A vise body turns on a cast iron base, and this pin keeps the two concentric. Take the plane where body and base meet as datum. Below it, the base has a reamed 25 mm bore, clear for 35 mm before it opens into a keyway; the pin must stay fixed there for good. Above it, the body has a 30 mm bore through its 14 mm floor, which must drop over the pin and turn freely by hand. Two keyways in the body's underside, 18 mm wide and 5 mm deep, cross at this bore, so only its upper 9 mm is whole. Other parts slide just above that floor.

Two clamp bolts elsewhere hold the body down and lock its angle, so the pin carries no vertical load. Allow for a 3 kN sideways cutting force if the bolts are slack. Coolant reaches the joint. We need 3,000 a year.

Two diameters on one axis make this a turned part, from C45 bar. The shank is ground to 25.035 mm, 0.035 tight in its bore, and 24 mm long, so it ends well short of the keyway. Its tip tapers over 2 mm to start straight in the press.

The head is 29.9 mm, leaving 0.1 mm of play for the body to turn. The step between the two diameters lands on the base and sets the depth of pressing. In a plain corner, a grinding wheel leaves a small radius, which would hold the step off the sharp edge of the bore. So the shank has a relief groove right under the step, 2 mm wide and 0.3 mm deep. The tool that turns it has a corner radius of 0.2 mm at most, to stay clear of that edge too. Between groove and taper, 20 mm of the shank grips the bore. At 13 mm high, the head stays 1 mm below the end of the body's bore, so it keeps out of the way of the parts that slide above. A 1 mm chamfer guides the body on as it is lowered. Strength is no issue: 3 kN over the 24.4 mm left in the groove is 6 N/mm² in shear. Above the keyways, the head bears on the body's bore over 7 mm of its height, where 3 kN presses with 14 N/mm².

The part in CadQuery (millimetres):

```python
"""Pivot."""

import cadquery as cq

PIVOT_SHANK_D, PIVOT_SHANK_L, PIVOT_D, PIVOT_H, PIVOT_GRIP, PIVOT_PLAY = 25, 24, 30, 13, 0.035, 0.1
PIVOT_GROOVE_W, PIVOT_GROOVE_DEPTH = 2, 0.3  # relief for the grinding wheel, so that the step lands on the base


def pivot_outline():
    shank, head = (PIVOT_SHANK_D + PIVOT_GRIP) / 2, (PIVOT_D - PIVOT_PLAY) / 2
    groove = shank - PIVOT_GROOVE_DEPTH
    return [(shank - 0.7, -PIVOT_SHANK_L), (shank, 2 - PIVOT_SHANK_L), (shank, -PIVOT_GROOVE_W), (groove, -PIVOT_GROOVE_W), (groove, 0),
            (head, 0), (head, PIVOT_H - 1), (head - 1, PIVOT_H)]


outline = [(0, -PIVOT_SHANK_L), *pivot_outline(), (0, PIVOT_H)]

result = cq.Workplane("XZ").polyline(outline).close().revolve(360, (0, 0), (0, 1))
```
